A pallet conveyor's chain runs between two upright side plates. This is the inner one, on the side where the drive shaft's bearing sits.

Datum: the drive shaft's axis at mid-length, x along the chain, z up, in mm.
- End idlers at (±658, 138.5), a fixed idler at (-76.4, 62.1), and a tensioning idler that moves from (76.4, 62.1) up by 32. All turn on M10 bolts through the plate.
- The 30 mm shaft is lifted in from below with sprockets and gearbox fitted.
- A bearing pad, 160 long and 100 high, is joined to the plate round the shaft.
- Two 60 mm cross tubes at x = ±430 carry the plate; their tops are at z = 57.
- The chain reaches 46 below the shaft and to x = ±704, and its top is at z = 184. Stay below z = 180 and within x = ±720.
- Load at an end idler: 4.3 kN down and 4.2 kN of chain pull.
- 300 a year.

Everything lies in one plane, so the cheek is a flat 4 mm S235 plate, laser-cut with all its holes in one setting and welded to the tubes.

Beyond a tube it is a 120 mm deep cantilever. With 4.3 kN at 198 mm from the tube's face, the stress is 851,000 / (4 x 120² / 6) = 89 MPa. The two loads together press on a bolt hole with 6,000 / (10 x 4) = 150 MPa, also below the yield of 235.

Between the tubes a belly reaches 50 mm below the shaft, past the chain's 46. It is 200 mm wide at the bottom, leaving 20 mm beside the pad for welding.

A 36 mm slot, open downward, lets the shaft rise into place. The tensioning idler has an upright slot with 2 mm to spare at each end. The other bolt holes are 10.3 mm.

The part in CadQuery (millimetres):

```python
"""Chain cheek, drawn flat: x along the chain, y up from the floor. The drive shaft's axis is at x = 0, y = 543.04; the thickness runs along z."""

import math
import cadquery as cq

TUBE = 60
DECK_Z = 540
DECK_TOP = 720
BAND_Z = 658
IDLER_X = 658
IDLER_Z = 681.5
CHEEK_T = 4
NOSE_X = 709
PITCH, TEETH, LINKS = 15.875, 15, 194  # ISO 606 chain 10B-2
SHAFT_D = 30
TAKE_UP = 32
BEARING_PAD = (160, 100, 20)
FRAME_Z = DECK_Z + TUBE
SPROCKET_R = PITCH / 2 / math.sin(math.pi / TEETH)
SNUB_X, SNUB_Z = 2 * SPROCKET_R, IDLER_Z - 2 * SPROCKET_R
SHAFT_Z = SNUB_Z - ((LINKS - 2 * TEETH) * PITCH - 4 * IDLER_X + 2 * SNUB_X) / 2
CHEEK_LOW = SHAFT_Z - BEARING_PAD[1] / 2


def mirrored(half):
    """An outline from its right half."""
    return [*half, *((-p[0], *p[1:]) for p in half[::-1])]


def outline(half):
    """A plate from the right half of its polygon; the third number rounds that corner."""
    plate = cq.Workplane("XY").polyline(mirrored([p[:2] for p in half])).close().extrude(CHEEK_T)
    for x, y, r in half:
        plate = (
            plate.edges("|Z")
            .filter(lambda e: math.hypot(abs(e.Center().x) - x, e.Center().y - y) < 0.01)
            .fillet(r)
        )
    return plate


def shaft_slot(z):
    """Open downward, so that the drive shaft is lifted in with its sprockets on."""
    width = SHAFT_D + 6
    return cq.Workplane("XY").center(0, z - 50).slot2D(100 + width, width, 90).extrude(CHEEK_T)


BELLY = [(100, CHEEK_LOW), (160, FRAME_Z)]  # round the drive sprocket

cheek = outline([
    (*BELLY[0], 10),
    (*BELLY[1], 20),
    (NOSE_X - 28, FRAME_Z, 20),
    (NOSE_X, BAND_Z - 6, 10),
    (NOSE_X, DECK_TOP - 26, 10),
    (NOSE_X - 28, DECK_TOP, 30),
])
cheek = cheek.cut(shaft_slot(SHAFT_Z))

holes = (
    cq.Workplane("XY")
    .pushPoints([(-IDLER_X, IDLER_Z), (IDLER_X, IDLER_Z), (-SNUB_X, SNUB_Z)])
    .circle(10.3 / 2)
    .extrude(CHEEK_T)
)
# this idler is raised to take up slack
take_up_slot = (
    cq.Workplane("XY")
    .center(SNUB_X, SNUB_Z + TAKE_UP / 2)
    .slot2D(TAKE_UP + 4 + 10.3, 10.3, 90)
    .extrude(CHEEK_T)
)

result = cheek.cut(holes).cut(take_up_slot)
```
